A wafer aligner turns wafers on a chuck above a deck. Its slides and motors need a cover that keeps their dust away from the wafer. Heights count from the deck, plan sizes from the chuck's axis at mid-travel.

- Base plate: 10 mm thick, from -136 to +80 mm in x and in y. Its edges may be tapped.
- Drives: inside the base's outline, up to 158 mm high.
- Chuck: a 60 mm disc, 192 to 200 mm high, on a 20 mm stem. It works over ±15 mm in x and in y, with buffers at ±17 mm, and stays on when the cover comes off.
- On the +x side a tongue of the base runs out to a sensor mast, with two 3 mm cables on top. The mast starts at x = 128 mm.
- A robot's blade passes under the wafer: stay below 185 mm.
- Air enters round the chuck and leaves through the base.
- Clean room, wiped with alcohol, no other load.
- 60 a year.

The cover has to lift off over a chuck that stays in place, and leave that chuck free to move.

At 60 a year, a box laser cut and folded from one sheet needs no tool of its own. Stainless steel 304, 1 mm thick and passivated, stands the alcohol and needs no paint.

- **Hole, 72 mm:** with the chuck at mid-travel, the 60 mm disc passes with 6 mm all round, so run it there before the cover comes off. In the corner of its working travel the stem reaches 15 × √2 + 10 = 31.2 mm from the middle, so 4.8 mm remain. On both buffers it reaches 17 × √2 + 10 = 34.04 mm, which leaves 2 mm; it would touch the edge of a 68 mm hole, at 34 mm. The same hole lets the air in.
- **Top at 173 mm:** above the drives, and 19 mm under the disc, so air can reach the hole.
- **Skirts:** three end 1 mm above the deck. The one on the +x side ends at 16 mm, which leaves 6 mm over the base for the cables.
- **Fixing:** the skirts fit round the base, and one M3 screw on each of two opposite sides goes into its edge. Both can be reached without touching the drives.

The model, in build123d:

```python
"""Aligner cover. Its origin is the middle of its top's outer face: x = -28, y = -28 and 173 mm high in the brief."""

from build123d import *

X, Y, Z = Vector(1, 0, 0), Vector(0, 1, 0), Vector(0, 0, 1)
HERE = Location()
ORIGIN = Vector(0, 0, 0)
CUT = Mode.SUBTRACT
CAP, BUTTON, FLANGED, SUNK, GRUB = "ISO4762", "ISO7380", "ISO 7380-2", "ISO10642", "ISO4026"
CLEAR = {3: 3.4, 4: 4.5, 5: 5.5, 6: 6.6, 8: 9}
PANEL_HOLE = 6
COUNTERBORE = {3: 6.2, 4: 8, 5: 9.5, 6: 11, 8: 14}
HEADS = {  # diameter, height, key
    CAP: {3: (5.5, 3, 2.5), 4: (7, 4, 3), 5: (8.5, 5, 4), 6: (10, 6, 5), 8: (13, 8, 6)},
    BUTTON: {3: (5.7, 1.65, 2), 4: (7.6, 2.2, 2.5), 5: (9.5, 2.75, 3), 6: (10.5, 3.3, 4)},
    FLANGED: {4: (7.6, 2.2, 2.5)},
    SUNK: {4: (8.96, 2.48, 2.5), 5: (11.2, 3.1, 3)},
    GRUB: {3: (3, 0, 1.5), 4: (4, 0, 2)},
}


class Row:
    """The screws of one fastening: their heads bear at points, and their shanks run along way through grip, then into the thread."""
    def __init__(self, kind, m, length, points, way, grip):
        self.kind, self.m, self.length, self.points, self.way, self.grip = kind, m, length, points, way, grip

    def moved(self, place):
        return Row(self.kind, self.m, self.length, [point(place, p) for p in self.points], heading(place, self.way), self.grip)


def point(place, p=ORIGIN):
    return (place * Pos(*p)).position


def heading(place, way):
    return point(place, way) - place.position


def grid(xs, ys, zs):
    """Every point with one of these x, y and z; a single number stands for itself."""
    xs, ys, zs = ([v] if isinstance(v, (int, float)) else v for v in (xs, ys, zs))
    return [Vector(x, y, z) for x in xs for y in ys for z in zs]


def both(half, middle=0):
    return (middle - half, middle + half)


SHEET = 1.5
ALIGNER_BASE = (-136, 80)
ALIGNER_T = 10
ALIGNER_H = 173
CHUCK = (60, 8, 20, 42)
ALIGNER_COVER_AT = Pos(sum(ALIGNER_BASE) / 2, sum(ALIGNER_BASE) / 2, ALIGNER_H)
ALIGNER_COVER_SCREWS = [Row(BUTTON, 3, 8, grid(sum(ALIGNER_BASE) / 2, y - s, ALIGNER_T / 2), Y * s, 1) for y, s in zip(ALIGNER_BASE, (1, -1))]


def outline(corners, plane):
    """A sketch through corners (u, v) or (u, v, radius)."""
    with BuildSketch(plane) as sketch:
        Polygon(*[c[:2] for c in corners], align=None)
        for u, v, *radius in corners:
            if radius and radius[0]:
                fillet(sketch.vertices().sort_by_distance((u, v, 0))[0], radius[0])
    return sketch.sketch


def prism(corners, span, axis=Z, mode=Mode.ADD, at=HERE):
    """Extrudes corners over a span of the axis; they are (x, y) along Z, (x, z) along Y and (y, z) along X."""
    plane = Plane.XY if axis == Z else Plane.XZ if axis == Y else Plane.YZ
    sketch = outline(corners, Plane(at * Pos(axis * span[0]) * plane.location))
    extrude(sketch, span[1] - span[0], dir=heading(at, axis), mode=mode)


def rect(us, vs, r=0):
    return [(us[0], vs[0], r), (us[1], vs[0], r), (us[1], vs[1], r), (us[0], vs[1], r)]


def block(xs, ys, zs, mode=Mode.ADD):
    prism(rect(xs, ys), zs, mode=mode)


def rods(points, way, d, length, mode=Mode.ADD):
    with Locations(*[Plane(p, z_dir=way).location for p in points]):
        Cylinder(d / 2, length, align=(Align.CENTER, Align.CENTER, Align.MIN), mode=mode)


def drill(points, way, d, depth):
    rods(points, way, d, depth, CUT)


def seen(place, own):
    """A place in the coordinates of the piece that stands at own."""
    return own.inverse() * place


def clear(row, own=HERE, sink=0):
    """Clearance holes for a row of screws, counterbored to sink above the heads' seats."""
    row = row.moved(own.inverse())
    drill([p - row.way * 0.5 for p in row.points], row.way, PANEL_HOLE if row.kind == FLANGED else CLEAR[row.m], row.grip + 1)
    if sink:
        drill(row.points, -row.way, COUNTERBORE[row.m], sink)
    if row.kind == SUNK:
        d, high, _ = HEADS[SUNK][row.m]
        with Locations(*[Plane(p, z_dir=row.way).location for p in row.points]):
            Cone(d / 2, row.m / 2, high, align=(Align.CENTER, Align.CENTER, Align.MIN), mode=CUT)


def folded(path, t):
    """The section of a sheet that lies to the left of path. A corner's third number is its inside radius, else t."""
    points = [Vector(*p[:2]) for p in path]
    normals = [Z.cross(b - a).normalized() for a, b in zip(points, points[1:])]
    near, far = [], []
    for k, p in enumerate(points):
        a, b = normals[max(k - 1, 0)], normals[min(k, len(normals) - 1)]
        inside = path[k][2] if len(path[k]) > 2 else t
        radii = (0, 0) if a is b else (inside + t, inside) if a.cross(b).Z > 0 else (inside, inside + t)
        q = p + (a + b) * (t / (1 + a.dot(b)))
        near.append((p.X, p.Y, radii[0]))
        far.append((q.X, q.Y, radii[1]))
    return near + far[::-1]


def pan(xs, ys, depths, t=SHEET):
    """A sheet with its outer face on z = 0, folded back by depths at its left, right, lower and upper edge."""
    insets = [2 * t * bool(depth) for depth in depths]
    flat_x, flat_y = (xs[0] + insets[0], xs[1] - insets[1]), (ys[0] + insets[2], ys[1] - insets[3])
    block(flat_x, flat_y, (-t, 0))
    for edge, inward, depth, axis, span in zip((*xs, *ys), (1, -1, 1, -1), depths, (Y, Y, X, X), (flat_y, flat_y, flat_x, flat_x)):
        if depth:
            prism(folded([(edge + inward * 3 * t, 0), (edge, 0), (edge, -depth)][::inward], t), span, axis)


half, chuck = (ALIGNER_BASE[1] - ALIGNER_BASE[0]) / 2 + 1, seen(HERE, ALIGNER_COVER_AT).position
with BuildPart() as cover:
    pan(both(half), both(half), [ALIGNER_H - gap for gap in (1, ALIGNER_T + 6, 1, 1)], 1)  # the base's tongue and the mast's cables pass under one side
    drill([chuck], Z, CHUCK[0] + 12, 2 * ALIGNER_H)  # clears the stem on both buffers
    for row in ALIGNER_COVER_SCREWS:
        clear(row, ALIGNER_COVER_AT)

result = cover.part
```
